Sensor body for a vortex meter: it feels vortices in the pipe and bends the piezos inside it. Heights are from the pipe's axis, flow along x.

The bore's top is at 25. Above it an 11 mm hole leads up to a floor at 42, in a well 32.4 across. The floor has four M5 threads at 18 (along x) by 14, and a graphite ring 11.2 x 15.8 round the hole, to be squeezed flush. From 54 up to 84 there is a space 29.5 across. A shedder bar ends at x = -9; stay 1 to 5 mm behind it and reach 15 to 25 mm into the bore.

Inside goes an insulating tube 5.9 x 34.5, potted, with piezo pairs centred at 36 and 54. The upper pair must feel pipe vibration only.

Vortices push sideways with 3 N at up to 760 Hz. Pressure is 24 bar on test; fluid reaches 180 °C. We build 3,000 a year.

The shell is thin and wetted, so I take 316 for its better resistance to pitting. It is turned from bar and the tab is milled.

The tab is 2 thick and nearly 9 along the flow, from height 6 to 25: 19 mm into the bore and 4.5 behind the bar. A 3 N push gives about 5 MPa at its root, which has a 2 mm radius. Alone it resonates near 4.3 kHz. The 9 mm stem above stays in the hole, out of the stream.

A 6 mm bore leaves 1.5 mm walls that bend with the tab. It is 39.5 deep, 6.6 diameters, so an ordinary deep drill does it. A 9 mm cup at the top takes the potting and the lead.

The collar, 32 across and 6 thick, clamps the shell between the piezo pairs. Above it a 13 x 10 mm head balances the tab, so the upper pair answers to vibration.

CAD program (CadQuery, mm):

```python
"""Probe shell."""

import cadquery as cq

CLEARANCE = {3: 3.4, 4: 4.3, 5: 5.5}
WELL_Z = 42
PROBE_SCREWS = (18, 14)
PROBE_D, PROBE_BORE, PROBE_FLOOR, PROBE_TOP, MASS_D, MASS_H = 9, 6, 28.5, 68, 13, 10  # the mass balances the tab
DISC_D = 32
DISC_T = 6
TAB_T, TAB_TIP, TAB_ROOT, TAB_FILLET = 2, 6, 25, 2
CUP_D = 9
CUP_Z = 62


r, mass = PROBE_D / 2, PROBE_TOP - MASS_H
shell = (
    cq.Workplane("XZ")
    .polyline([(0, TAB_TIP), (r, TAB_TIP), (r, WELL_Z), (DISC_D / 2, WELL_Z), (DISC_D / 2, WELL_Z + DISC_T), (r, WELL_Z + DISC_T),
               (r, mass), (MASS_D / 2, mass), (MASS_D / 2, PROBE_TOP), (0, PROBE_TOP)])
    .close()
    .revolve(360, (0, 0, 0), (0, 1, 0))
)

# the tab stands edge-on to the flow
tab_sides = (
    cq.Workplane("YZ")
    .center(0, TAB_ROOT - DISC_D / 2)
    .rarray(DISC_D + TAB_T, 1, 2, 1)
    .rect(DISC_D, DISC_D)
    .extrude(PROBE_D, both=True)
    .edges("|X")
    .fillet(TAB_FILLET)
)
shell = shell.cut(tab_sides)

shell = (
    shell.faces(">Z")
    .workplane(origin=(0, 0, PROBE_TOP))
    .cboreHole(PROBE_BORE, CUP_D, PROBE_TOP - CUP_Z, PROBE_TOP - PROBE_FLOOR)
    .faces(">Z")
    .workplane(origin=(0, 0, PROBE_TOP))
    .rarray(*PROBE_SCREWS, 2, 2)
    .hole(CLEARANCE[5])
)

result = shell
```
